Background: the upper blade of a pocket cigar cutter is driven by a grip made of two halves, clamped around its tail. Design the rear half. Datum: housing centre when locked; y up, z backward from the blade's rear face.

Requirements:
- The blade, 0.8 mm thick, lies flat against this half. It has 4.3 mm eyes at (±14.5, 34.75).
- This half carries the 60 N squeeze into the eyes, downward, and keeps the blade square to the grip.
- The front half has 4.3 mm holes at (±14.5, 34.6), with floors 2.05 mm in front of the blade's rear face.
- Two M2 screws come through those holes and end at z 2.25. They need two diameters of thread and mustn't show at the back.
- The housing's end runs through (±22.2, 26.2), (±10.8, 26.7) and an arc to (0, 30.4); leave 0.5 mm of overtravel.
- 50,000 a year, carried in a pocket.

The squeeze has to pass from a casting into thin steel, so I give this half two cast spigots, 4 mm across, on the screw axes. The eyes sit 0.15 mm higher than the spigots, so the lower sides touch when the user pushes. Each eye then carries 30 N on 4 × 0.8 mm, about 9 MPa.

The spigots are 1.8 mm long: through the blade, 1 mm into the front half, and 0.25 mm short of its floor. They also hold the start of the thread. A screw that ends at z 2.25 then engages 4 mm, two diameters of M2. The holes are blind and leave about 1.8 mm of zinc at the back.

The blade lies flat on the lower rim and on 7.6 mm bosses at the screws. Between them the half is hollow behind a 1.5 mm face, and it is 6 mm thick overall. Zinc die casting suits that shape; the holes are drilled and tapped afterwards, and the outside is painted.

The model, in FreeCAD:

```python
"""Upper grip back."""

import math

import FreeCAD as App
import Part
from FreeCAD import Vector

outer_draft, core_draft = 1.5, 2
root_r = 0.4
arch_foot = (10.8, 26.7)
arch_top = 30.4
corner_r = 0.7
seam = 0.5  # between grip and housing: the overtravel that lets the latch drop in
grip_corner, grip_flank, horn, finger_y = (22, 26.85), (20.2, 33), (16.8, 40.2), 37.6
horn_r, grip_edge_r, grip_seam_r = 1.5, 0.9, 0.4
screw_x = 14.5
screw_y = 34.6
grip_t = 6  # each half
grip_wall, boss_d, spigot_d, spigot_h = 1.5, 7.6, 4, 1.8
grip_thread = dict(d=2, drill=1.6, tapped=4.8, drilled=5.5)  # M2

foot_x, foot_y = arch_foot[0], arch_foot[1] + seam


def pair(x, y=0):
    return [(-x, y), (x, y)]


def line(a, b):
    return Part.makeLine(Vector(*a), Vector(*b))


def arc(a, b, c):
    return Part.Arc(Vector(*a), Vector(*b), Vector(*c)).toShape()


def drafted(outline, r, height, draft):
    """The outline grown by r with round corners, raised from z = 0 with walls leaning inward."""
    bottom = outline.makeOffset2D(r)
    top = outline.makeOffset2D(r - height * math.tan(math.radians(draft)))
    return Part.makeLoft([bottom, top.translated(Vector(0, 0, height))], True, True)


def top_edges(shape):
    return max(shape.Faces, key=lambda f: f.CenterOfMass.z).Edges


def tapped_hole(d, drill, tapped, drilled):
    """A blind thread from z = 0 upward, ending in the drill's point."""
    thread = Part.makeCylinder(d / 2, tapped)
    bore = Part.makeCylinder(drill / 2, drilled)
    point = Part.makeCone(drill / 2, 0, 0.3 * drill, Vector(0, 0, drilled))
    return thread.fuse(bore).fuse(point)


def grip_outline():
    """The outline on the parting plane, with sharp corners."""
    return Part.Wire([
        line((foot_x, foot_y), grip_corner),
        arc(grip_corner, grip_flank, horn),
        arc(horn, (0, finger_y), (-horn[0], horn[1])),
        arc((-horn[0], horn[1]), (-grip_flank[0], grip_flank[1]), (-grip_corner[0], grip_corner[1])),
        line((-grip_corner[0], grip_corner[1]), (-foot_x, foot_y)),
        arc((-foot_x, foot_y), (0, arch_top + seam), (foot_x, foot_y)),
    ])


def grip_body():
    """Flanks, horns and finger hollow, trimmed along the seam."""
    flank = arc(grip_corner, grip_flank, horn)
    low_y = 2 * flank.Curve.Center.y - horn[1]  # the flanks run on well below the seam
    hand = Part.Wire([
        arc((horn[0], low_y), grip_flank, horn),
        arc(horn, (0, finger_y), (-horn[0], horn[1])),
        arc((-horn[0], horn[1]), (-grip_flank[0], grip_flank[1]), (-horn[0], low_y)),
        line((-horn[0], low_y), (horn[0], low_y)),
    ])
    hand = drafted(hand.makeOffset2D(-horn_r), horn_r, grip_t, outer_draft)
    # the seam line, carried on past the grip's corner
    end_x, end_y = 2 * grip_corner[0] - foot_x, 2 * grip_corner[1] - foot_y
    top_y = horn[1] + 10
    above_seam = Part.Wire([
        line((foot_x, foot_y), (end_x, end_y)),
        line((end_x, end_y), (end_x, top_y)),
        line((end_x, top_y), (-end_x, top_y)),
        line((-end_x, top_y), (-end_x, end_y)),
        line((-end_x, end_y), (-foot_x, foot_y)),
        arc((-foot_x, foot_y), (0, arch_top + seam), (foot_x, foot_y)),
    ])
    above_seam = drafted(above_seam.makeOffset2D(-corner_r), corner_r, grip_t, outer_draft)
    return hand.common(above_seam)


def grip_core():
    """The hollow inside the wall, clear of the screw bosses."""
    r = 0.7  # upright corners: drawn smaller by r, then grown back round
    boss = Part.Face(Part.Wire(Part.makeCircle(boss_d / 2 + r, Vector(screw_x, screw_y, 0))))
    inset = Part.Face(grip_outline().makeOffset2D(-(grip_wall + r)))
    inset = inset.cut(boss).cut(boss.mirror(Vector(0, 0, 0), Vector(1, 0, 0)))
    core = drafted(inset.Faces[0].OuterWire, r, grip_t - grip_wall, core_draft)
    return core.makeFillet(root_r, top_edges(core))


def grip_half():
    grip = grip_body()
    # flanks, horns and finger hollow
    grip = grip.makeFillet(grip_edge_r, [e for e in top_edges(grip) if e.CenterOfMass.y > arch_top + seam])
    # along the seam
    grip = grip.makeFillet(grip_seam_r, [e for e in top_edges(grip) if e.CenterOfMass.y < arch_top + seam])
    return grip.cut(grip_core())


spigot_tip_r = spigot_d / 2 - spigot_h * math.tan(math.radians(core_draft))
spigot = Part.makeCone(spigot_d / 2, spigot_tip_r, spigot_h, Vector(0, 0, 0), Vector(0, 0, -1))
hole = tapped_hole(**grip_thread)

grip = grip_half()
for x, y in pair(screw_x, screw_y):
    grip = grip.fuse(spigot.translated(Vector(x, y, 0)))
    grip = grip.cut(hole.translated(Vector(x, y, -spigot_h)))

result = grip
Part.show(result)
```
